This plate carries the spinner in front of a drone's propeller motor. Datum: the motor's shoulder, on the shaft's axis.

- Shaft 8 mm. The shoulder is 24 mm across. The propeller's hub, 27 mm across and 20 mm long, is clamped against the plate by an M8 nut, and drives through friction.
- Speed 6,500 rpm, torque up to 1.7 N m.
- Spinner: plastic, 62 mm outside, with a 57.6 mm bore at its foot. Its rear edge stands 1.5 mm ahead of the datum, and the bore ends 9.5 mm ahead. Two M3 screws enter radially, opposite each other, 5.2 mm ahead.
- The cowl's edge is 3 mm behind the datum.
- Outdoor use. Two in each aircraft, 40 a year.

The plate sits in the clamped stack between shoulder and hub. Plastic would creep under the nut, and the propeller would lose its grip, so I use aluminium 6061, anodised for outdoor use. All faces but the screw holes are round about the shaft. Turned together they run true, which matters at 6,500 rpm.

The bore is 8.03 mm, a close fit on the shaft. The web is 3 mm thick, so the propeller moves forward by no more than that.

At the rim a 1.5 mm flange of 62 mm continues the spinner's outside and gives its rear edge a seat. From it a ring of 57.4 mm rises to 9 mm, with 0.2 mm of play in the spinner's bore. The ring is 4 mm thick, enough for the two M3 threads, which are tapped in a jig. Inside it a recess of 49.4 mm leaves room round the 27 mm hub.

The model, in OpenSCAD:

```openscad
// Spinner back plate.

$fn = 96;

MOTOR_SHAFT = 8;
SPINNER = 62;
SPINNER_WALL = 1.5;
BACK_PLATE_WEB = 3;
BACK_PLATE_RIM = 9;
SPINNER_SCREW_Z = 5.2;

SPINNER_SEAT = SPINNER - 2 * SPINNER_WALL - 1.6;

// A body of revolution about Z, from points [diameter, z].
module turned(profile) {
    rotate_extrude()
        polygon([for (p = profile) [p[0] / 2, p[1]]]);
}

difference() {
    turned([
        [MOTOR_SHAFT + 0.03, 0],
        [SPINNER, 0],
        [SPINNER, 1.5],
        [SPINNER_SEAT, 1.5],
        [SPINNER_SEAT, BACK_PLATE_RIM - 0.5],
        [SPINNER_SEAT - 1, BACK_PLATE_RIM],
        [SPINNER_SEAT - 8, BACK_PLATE_RIM],
        [SPINNER_SEAT - 8, BACK_PLATE_WEB],
        [MOTOR_SHAFT + 0.03, BACK_PLATE_WEB]
    ]);
    for (k = [1, -1])
        translate([k * SPINNER / 2, 0, SPINNER_SCREW_Z])
            rotate([0, -k * 90, 0])
                cylinder(d = 3, h = 8);
}
```
